Centre body of a two-vane hydraulic rotary actuator at 280 bar, twelve a year. Datum: shaft axis at mid-length; x across, y rearward, z up.
- Rotor: hub 115 and vane tips 148 mm nominal, 80 long. The vanes are 28 thick with 4 mm root radii, horizontal at mid-stroke. Cross holes in the hub join each upper chamber to the lower one diagonally opposite. This body separates the chambers and stops the vanes at ±60°.
- Housings on faces y = ±36: recesses 180 mm wide and 4 deep to centre in; eleven M12 screws on a 244 circle, none at the top; 12 mm pin at z = −101; bearing oil at (±83, ±83), leak oil at x = ±99, z = 22.
- Base at z = −135: M20 at (±110, ±18), 16 mm pins at (±35, 0).
- Manifold at z = 135: chamber ports (±40, 20), bearing oil (85, −12), M8 at (±85, ±27), 6 mm pins (±60, 24).
- Sides at x = ±135: G1/4 leak ports at y = 0, z = 22; M10x1 test points for the chambers at y = 1, z = −59. At x = 135 also two M10x1 test points for the bearing oil, at y = −9, z = 121 and y = 4, z = 84.

Two abutments must hold full pressure between the chambers, so they are cut in one piece with the block, from 42CrMo4. Each takes 16.5 × 80 × 28 MPa = 37 kN. The root is 38 mm wide, which gives 12 MPa in shear.

The chambers are milled right through. A 13 mm hole at each corner of the abutments' roots gives the cutter room to run out, and the abutments' corners are relieved 4 mm to clear the vanes' root radii. Round pilots stand 4 mm out of both faces. They centre the housings and make the chamber 80 mm long.

Bearing oil runs in upright drillings beside the bore, joined by a cross drilling, so in each housing joint it presses only on four small O-ring seats. Plugs under the manifold and base sit in recesses 6 mm deep, clear of the joint faces. Pilots and faces are ground in one holding; the chambers are then finish-milled, coated and lapped.

The part in CadQuery (millimetres):

```python
"""Stator. The centre block, bore along y, in one piece with its two abutments: each takes 37 kN on a root 38 wide."""

from math import asin, cos, degrees, radians, sin, tan
import cadquery as cq

EDGE = 1  # chamfer on outer edges
LEAD = 0.5  # lead-in on pilots, seats and dowel holes
HOUSING_PLAY = 0.02  # on the diameter of the pilots, each housing ground to suit its stator: half of it and the journal's gap are less than the gap at the tips
REAM_STOCK, REAM_CLEAR = 0.15, 0.6  # the drilled hole under a reamed one is so much narrower and deeper
FOOT_SCREW_X = 110
FOOT_SCREW_Y = 18
SHEAR_PIN_X, SHEAR_PIN_D, SHEAR_PIN_L = 35, 16, 40
BODY_D, STATOR_T = 270, 72
BODY_R = BODY_D / 2
PILOT_D, PILOT_H = 180, 4
BORE_D, HUB_D, BORE_LEAD = 148, 115, 0.3
CHAMBER_L = STATOR_T + 2 * PILOT_H
ABUTMENT_RELIEF = 4  # its corners clear the vanes' root radii
CORNER_HOLE_D, CORNER_HOLE_R, CORNER_HOLE_ANGLE = 13, 71, 69  # at each abutment's root, where the cutter runs out
PORT_X, PORT_Y, PORT_D = 40, 20, 12  # the vane has shut its port by 52 degrees, which cushions the stop
FEED_X, FEED_Y, FEED_OVERLAP = 85, -12, 5  # bearing oil: an upright drilling on each side of the bore
FEED_GALLERY, FEED_GALLERY_D = 83, 5  # x and z of the four galleries that take it to both housings
PLUG_RECESS_D, PLUG_RECESS = 13, 6  # keeps the taper plugs clear of manifold and base, wherever they come tight
LEAK_X, LEAK_Z, LEAK_D = 99, 22, 10  # leak oil galleries
SUPPLY_POINT, MAIN_POINT, CHAMBER_POINT = (-9, 121), (4, 84), (1, -59)  # y, z of the test points; the second closes the cross main of the bearing oil
SCREW_CIRCLE = 244
SCREW_COUNT = 12
CLOCK_PIN_Z = -101
CLOCK_PIN_D = 12
STROKE = 60
VANE_T = 28
MANIFOLD_SCREW_X = 85
MANIFOLD_SCREW_Y = 27
MANIFOLD_PIN_X, MANIFOLD_PIN_Y = 60, 24
SMALL_PIN_D, SMALL_PIN_L = 6, 16
PORT_SEAT = (17, 1.5)
THREADS = {
    "M8": (8, 1.25, 6.8), "M12": (12, 1.75, 10.2), "M20": (20, 2.5, 17.5),
    "M10x1": (10, 1, 9), "M12x1.5": (12, 1.5, 10.5), "G1/4": (13.16, 1.337, 11.8),
}
RIGHT = (1, 0, 0)
LEFT = (-1, 0, 0)
FRONT = (0, -1, 0)
UP = (0, 0, 1)
DOWN = (0, 0, -1)
SIDES = (1, -1)


def polar(r, angle):
    return r * cos(radians(angle)), r * sin(radians(angle))


def circle_of(d, count, start=0):
    return [polar(d / 2, start + 360 * k / count) for k in range(count)]


def corners_of(x, y):
    return [(x, y), (-x, y), (-x, -y), (x, -y)]


def at_z(points, z):
    return [(x, y, z) for x, y in points]


def at_y(points, y):
    return [(x, y, z) for x, z in points]


class Holes:
    def __init__(self, name, at, out, d, depth, thread=None, length=0, seat=None, reamed=False, point=140):
        self.name, self.at, self.out = name, at, out
        self.d, self.depth = d, depth
        self.thread, self.length = thread, length
        self.seat, self.reamed, self.point = seat, reamed, point


def tapped(name, at, out, thread, length, depth=None, **more):
    _, pitch, drill = THREADS[thread]
    return Holes(name, at, out, drill, depth or round(length + 2 * pitch), thread, length, **more)


def reamed(name, at, out, d, depth):
    return Holes(name, at, out, d, depth, reamed=True)


def reamed_through(name, at, out, d, length):
    """Reamed in one pass, so that one dowel goes right through; the far end is countersunk."""
    inward = cq.Vector(*out) * -1
    far = [(cq.Vector(*mouth) + inward * length).toTuple() for mouth in at]
    return [reamed(name, at, out, d, length + LEAD), Holes(f"lead-in of the {name}", far, inward.toTuple(), d + 2 * LEAD, 0, point=90)]


def drill(body, table):
    """Cuts the holes of a table into the body."""
    for holes in table:
        r, depth, top = holes.d / 2, holes.depth, holes.seat[1] if holes.seat else 0
        side = [(holes.seat[0] / 2, 0), (holes.seat[0] / 2, -top)] if holes.seat else []
        if holes.thread:
            major = THREADS[holes.thread][0] / 2
            side += [(major, -top), (major, -holes.length), (r, -holes.length)]
        elif holes.reamed:
            side += [(r + LEAD, 0), (r, -LEAD), (r, -depth), (r - REAM_STOCK, -depth)]
            r, depth = r - REAM_STOCK, depth + REAM_CLEAR
        elif depth:
            side += [(r, -top)]
        room = (
            cq.Workplane("XZ")
            .polyline([(0, 0), *side, (r, -depth), (0, -depth - r / tan(radians(holes.point / 2)))])
            .close()
            .revolve(360, (0, 0), (0, 1))
            .val()
        )
        for at in holes.at:
            body = body.cut(cq.Workplane(obj=room.moved(cq.Location(cq.Plane(origin=at, normal=holes.out)))))
    return body


FOOT_SCREWS = corners_of(FOOT_SCREW_X, FOOT_SCREW_Y)
SHEAR_PINS = [(side * SHEAR_PIN_X, 0) for side in SIDES]
HOUSING_SCREWS = circle_of(SCREW_CIRCLE, SCREW_COUNT, 90)[1:]  # the top one ends in the housing, and has no thread here
LEAK_GALLERIES = [(side * LEAK_X, LEAK_Z) for side in SIDES]
FEED_GALLERIES = corners_of(FEED_GALLERY, FEED_GALLERY)
PORTS = [(side * PORT_X, PORT_Y) for side in SIDES]
MANIFOLD_SCREWS = corners_of(MANIFOLD_SCREW_X, MANIFOLD_SCREW_Y)
MANIFOLD_PINS = [(side * MANIFOLD_PIN_X, MANIFOLD_PIN_Y) for side in SIDES]
CORNER_HOLES = corners_of(*polar(CORNER_HOLE_R, CORNER_HOLE_ANGLE))
FEED_D, FEED_DEPTH, MAIN_DEPTH = THREADS["M12x1.5"][2], BODY_R + FEED_OVERLAP, 125
STATOR_HOLES = [
    Holes("chamber ports", at_z(PORTS, BODY_R), UP, PORT_D, CHAMBER_L, seat=PORT_SEAT),
    Holes("plug recess", [(-FEED_X, FEED_Y, BODY_R)], UP, PLUG_RECESS_D, PLUG_RECESS, point=180),
    Holes("plug recesses", [(side * FEED_X, FEED_Y, -BODY_R) for side in SIDES], DOWN, PLUG_RECESS_D, PLUG_RECESS, point=180),
    tapped("manifold screws", at_z(MANIFOLD_SCREWS, BODY_R), UP, "M8", 18),
    reamed("manifold pins", at_z(MANIFOLD_PINS, BODY_R), UP, SMALL_PIN_D, SMALL_PIN_L / 2 + 2),
    tapped("foot screws", at_z(FOOT_SCREWS, -BODY_R), DOWN, "M20", 32),
    reamed("shear pins", at_z(SHEAR_PINS, -BODY_R), DOWN, SHEAR_PIN_D, SHEAR_PIN_L / 2 + 2),
    tapped("test points", [(BODY_R, *SUPPLY_POINT)], RIGHT, "M10x1", 11, BODY_R - FEED_X),
    *[tapped("test points", [(side * BODY_R, *CHAMBER_POINT)], (side, 0, 0), "M10x1", 11, BODY_R - PORT_X + 5) for side in SIDES],  # in the lower chambers, one for each pair that the rotor joins
    *[tapped("leak ports", [(side * BODY_R, 0, LEAK_Z)], (side, 0, 0), "G1/4", 15, BODY_R - LEAK_X) for side in SIDES],
    *reamed_through("clocking pin", [(0, -STATOR_T / 2, CLOCK_PIN_Z)], FRONT, CLOCK_PIN_D, STATOR_T),
    *[holes for side in SIDES for holes in (
        tapped("housing screws", at_y(HOUSING_SCREWS, side * STATOR_T / 2), (0, side, 0), "M12", 20, 25),
        Holes("leak galleries", at_y(LEAK_GALLERIES, side * STATOR_T / 2), (0, side, 0), LEAK_D, STATOR_T / 2 + 1),
        Holes("feed galleries", at_y(FEED_GALLERIES, side * STATOR_T / 2), (0, side, 0), FEED_GALLERY_D, STATOR_T / 2 + 1))],
]
STATOR_DEEP_HOLES = [
    Holes("bearing feed", [(FEED_X, FEED_Y, BODY_R)], UP, FEED_D, FEED_DEPTH, seat=PORT_SEAT, point=118),
    tapped("feed plugs", [(-FEED_X, FEED_Y, BODY_R - PLUG_RECESS)], UP, "M12x1.5", 13, FEED_DEPTH - PLUG_RECESS, point=118),
    tapped("feed plugs", [(side * FEED_X, FEED_Y, PLUG_RECESS - BODY_R) for side in SIDES], DOWN, "M12x1.5", 13, FEED_DEPTH - PLUG_RECESS, point=118),
    tapped("feed plugs", [(-BODY_R, *MAIN_POINT)], LEFT, "M12x1.5", 13, BODY_D - MAIN_DEPTH + 1, point=118),
    tapped("test points", [(BODY_R, *MAIN_POINT)], RIGHT, "M10x1", 11, MAIN_DEPTH, point=118),
]


def on_flank(r):
    """The point at radius r on an abutment's flank, where a vane ends its stroke."""
    return polar(r, STROKE + degrees(asin(VANE_T / 2 / r)))


ABUTMENT_TIP = polar(HUB_D / 2, STROKE + degrees(asin(VANE_T / HUB_D) + 2 * ABUTMENT_RELIEF / HUB_D))
ABUTMENT_EDGE = on_flank(HUB_D / 2 + ABUTMENT_RELIEF)

pilot, end = (PILOT_D - HOUSING_PLAY) / 2, CHAMBER_L / 2
(x0, z0), (x1, z1), (x2, z2) = ABUTMENT_TIP, ABUTMENT_EDGE, on_flank(BORE_D / 2)

pilots = (
    cq.Workplane("XZ")
    .workplane(offset=-end)
    .circle(pilot)
    .extrude(CHAMBER_L)
    .faces("|Y")
    .edges()
    .chamfer(LEAD)
)
chambers = (
    cq.Workplane("XZ")
    .workplane(offset=-end)
    .moveTo(-x0, -z0)
    .threePointArc((0, -HUB_D / 2), (x0, -z0))
    .lineTo(x1, -z1)
    .lineTo(x2, -z2)
    .threePointArc((BORE_D / 2, 0), (x2, z2))
    .lineTo(x1, z1)
    .lineTo(x0, z0)
    .threePointArc((0, HUB_D / 2), (-x0, z0))
    .lineTo(-x1, z1)
    .lineTo(-x2, z2)
    .threePointArc((-BORE_D / 2, 0), (-x2, -z2))
    .lineTo(-x1, -z1)
    .close()
    .extrude(CHAMBER_L)
)
corner_holes = (
    cq.Workplane("XZ")
    .workplane(offset=-end)
    .pushPoints(CORNER_HOLES)
    .circle(CORNER_HOLE_D / 2)
    .extrude(CHAMBER_L)
)

stator = (
    cq.Workplane("XY")
    .box(BODY_D, STATOR_T, BODY_D)
    .edges("|Y")
    .chamfer(EDGE)
    .faces("|Y")
    .edges()
    .chamfer(LEAD)
    .union(pilots)
    .cut(chambers)
    .cut(corner_holes)
)
bore_edges = [
    edge
    for face in stator.faces("<Y or >Y").vals()
    for wire in face.innerWires()
    for edge in wire.Edges()
]
stator = stator.newObject(bore_edges).chamfer(BORE_LEAD)

result = drill(stator, STATOR_HOLES + STATOR_DEEP_HOLES)
```
